A white toy robot needs a contrasting line round the front of its waist, purely as decoration, that a child's fingernails can't lift off. Taking the body's middle plane and its front-to-back seam as datum, with heights from the floor, the waist there is a flattened half oval 25 mm to each side and 20.5 mm deep; it has two 2.4 mm holes, 13 mm either side of the middle at height 149.2, whose inner faces lie 15.2 mm ahead of the seam. The line must stay between heights 146.8 and 153.4, may not stand out past the belt below it (30.6 mm to each side, 24.5 mm deep), and is needed 100,000 times a year for indoor use.

The piece is a half-oval band that ends at the seam, moulded in black ABS so that the colour can't wear off. Its inside is 25.15 mm to each side and 20.65 mm deep, which leaves 0.15 mm to the waist. The outside is 27.3 by 22.9 mm, so the band is a little over 2 mm thick and stays behind the belt.

It is 4.3 mm high at the seam. The edges taper towards the front by 1.5° each, so that the mould opens straight forwards.

Two 2.2 mm studs pass through the body's holes, and heat forms their ends into 4.2 mm heads behind the wall. That leaves no screw or clip in sight, and nothing that a fingernail can release.

The model, in FreeCAD:

```python
"""Waist trim."""

import math
import FreeCAD as App
import Part
from FreeCAD import Vector

SKIN_DRAFT = 1.5
STUD_D = 2.2
Y = Vector(0, 1, 0)


def tan(degrees):
    return math.tan(math.radians(degrees))


def stud(at, root, seat):
    """A peg that is heat-staked to a head behind its seat."""
    r = STUD_D / 2
    x, z = at
    shank = Part.makeCone(r, r + (root - seat) * tan(0.6), root - seat, Vector(x, seat, z), Y)
    head = Part.makeCone(r + 0.7, r + 1, 1, Vector(x, seat - 1, z), Y)
    return shank.fuse(head)


def section(half, high, full, z):
    """The arched outline of a skin: fullness 0.55 is an ellipse and 1 nearly square."""
    lean = high * tan(SKIN_DRAFT)
    side, top = half - lean * full, (half - lean) * full
    points = [(-half, 0), (-side, high * full), (-top, high),
              (top, high), (side, high * full), (half, 0)]
    curve = Part.BSplineCurve()
    curve.buildFromPolesMultsKnots([Vector(x, y, z) for x, y in points], [4, 2, 4], [0, 0.5, 1], False, 3)
    return curve.toShape()


WAIST_STUDS = dict.fromkeys([(-13, 149.2), (13, 149.2)], 15.2)
Z0, Z1 = 147, 151.3
HALF, HIGH = 27.3, 22.9
INNER_HALF, INNER_HIGH = 25.15, 20.65

# The arched band, longer than the trim at both ends
start = Z0 - 1
band = Part.Face(Part.Wire([
    section(HALF, HIGH, 0.68, start),
    Part.makeLine(Vector(HALF, 0, start), Vector(INNER_HALF, 0, start)),
    section(INNER_HALF, INNER_HIGH, 0.66, start),
    Part.makeLine(Vector(-INNER_HALF, 0, start), Vector(-HALF, 0, start)),
])).extrude(Vector(0, 0, Z1 - Z0 + 2))

# Its ends lean toward each other by the draft
low, high = -1, HIGH + 2
wedge = Part.Face(Part.makePolygon([
    Vector(-HALF - 2, low, Z0 + low * tan(SKIN_DRAFT)),
    Vector(-HALF - 2, high, Z0 + high * tan(SKIN_DRAFT)),
    Vector(-HALF - 2, high, Z1 - high * tan(SKIN_DRAFT)),
    Vector(-HALF - 2, low, Z1 - low * tan(SKIN_DRAFT)),
    Vector(-HALF - 2, low, Z0 + low * tan(SKIN_DRAFT)),
])).extrude(Vector(2 * HALF + 4, 0, 0))

trim = band.common(wedge)
trim = trim.multiFuse([stud(at, 19.8, seat) for at, seat in WAIST_STUDS.items()])

result = trim.removeSplitter()
Part.show(result)
```
